We want the first wheel after a servo's motor, at a reduction of 4:1. The motor's brass pinion has 12 teeth, module 0.3, 20°, shift +0.3, thinned 0.025; its axis is 9.0 away. The axes can stand 0.1075 too close, and the mesh must still turn freely.

Take z = 0 at the fixed bush under the wheel. The motor pinion reaches z 1.1, and a fixed bridge starts at z 1.35. Keep within a radius of 7.5, or it can't be slid into place.

The wheel drives a steel pinion on its own axis: 16 teeth, module 0.3, shift +0.3, thinned 0.025, turned down to 4.9 over 1.0 of length from z 0.05. Torque is 0.05 N m, at nearly 6,000 rpm with constant reversals, in grease. 20,000 a year.

Constant reversals at high speed ask for little inertia, so this is a plain disc, 1 mm thick, in 7075-T6. It is turned from bar, broached, hobbed and hard anodised.

4:1 on 12 teeth gives 48 teeth, which suits the 9.0 centres at module 0.3. The force at the 7.2 pitch radius is only 7 N, and the roots see about 80 MPa, so 1 mm is enough. It also stays under the bridge.

A shift of -0.45 makes the tips 14.73 across, inside the 7.5 radius, and leaves 0.12 of tip clearance. With the thinning, backlash is 0.083; axes 0.1075 too close use 0.078 of it.

The centre is a socket shaped like the steel pinion's turned-down teeth, 0.01 tighter. The teeth drive by their form, which a smooth press fit in so thin a disc could not be trusted to do.

The part in FreeCAD (millimetres):

```python
"""First wheel. z = 0 is its underside, at z 0.05 in the brief."""

import FreeCAD as App
import Part
from FreeCAD import Vector
from math import acos, cos, pi, radians, sin, tan

STAGES = [(0.3, 12, 48, 0.025),
          (0.3, 16, 44, 0.025), (0.4, 12, 33, 0.02), (0.4, 14, 40, 0.02)]
PINION_SHIFT, WHEEL_SHIFT, PRESSURE = 0.3, -0.45, 20  # pinions are shifted out, and wheels further in
WHEEL_T = [1, 1.2, 2, 3.4]
SPIGOT_D = {1: 4.9, 2: 5.1, 3: 5.9}  # each pinion's teeth are turned down to key it in its wheel
SOCKET_HOLE = {1: 4.4, 2: 4.1, 3: 5}
PRESS = 0.01  # steel in an aluminium wheel, set with retaining compound: the form carries the torque


def gear_data(stage, which):
    """Module, teeth, shift and backlash of a stage's pinion or wheel."""
    module, pinion, wheel, backlash = STAGES[stage]
    return (module, pinion, PINION_SHIFT, backlash) if which == "pinion" else (module, wheel, WHEEL_SHIFT, backlash)


def toothed(module, teeth, shift, backlash, root=None, tip=None):
    """Involute teeth, the first on +x."""
    pitch, angle = module * teeth / 2, radians(PRESSURE)
    base = pitch * cos(angle)
    root, tip = root or pitch - module * (1.25 - shift), tip or pitch + module * (1 + shift)

    def involute(a):
        return tan(a) - a

    def half(r):
        return ((module * (pi / 2 + 2 * shift * tan(angle)) - backlash) / (2 * pitch)
                + involute(angle) - involute(acos(min(base / r, 1))))

    def polar(r, a):
        return Vector(r * cos(a), r * sin(a), 0)

    middle = base + 0.45 * (tip - base)
    edges = []
    for i in range(teeth):
        turn = 2 * pi * i / teeth
        following = 2 * pi * ((i + 1) % teeth) / teeth

        def at(r, side):
            return polar(r, turn + side * half(r))

        # the flanks are radial between the root and the base circle
        edges += [
            Part.LineSegment(at(root, -1), at(base, -1)).toShape(),
            Part.Arc(at(base, -1), at(middle, -1), at(tip, -1)).toShape(),
            Part.Arc(at(tip, -1), polar(tip, turn), at(tip, 1)).toShape(),
            Part.Arc(at(tip, 1), at(middle, 1), at(base, 1)).toShape(),
            Part.LineSegment(at(base, 1), at(root, 1)).toShape(),
            Part.Arc(at(root, 1), polar(root, turn + pi / teeth), polar(root, following - half(root))).toShape(),
        ]
    return Part.Face(Part.Wire(edges))


def socket(gear):
    """The hole in a wheel that its pinion's turned-down teeth are pressed into."""
    module, teeth, shift, backlash = gear_data(gear, "pinion")
    return toothed(module, teeth, shift, backlash + PRESS, root=SOCKET_HOLE[gear] / 2, tip=(SPIGOT_D[gear] - PRESS) / 2)


gear = 1

height = Vector(0, 0, WHEEL_T[gear - 1])
wheel = toothed(*gear_data(gear - 1, "wheel")).extrude(height)
wheel = wheel.cut(socket(gear).extrude(height))

result = wheel
Part.show(result)
```
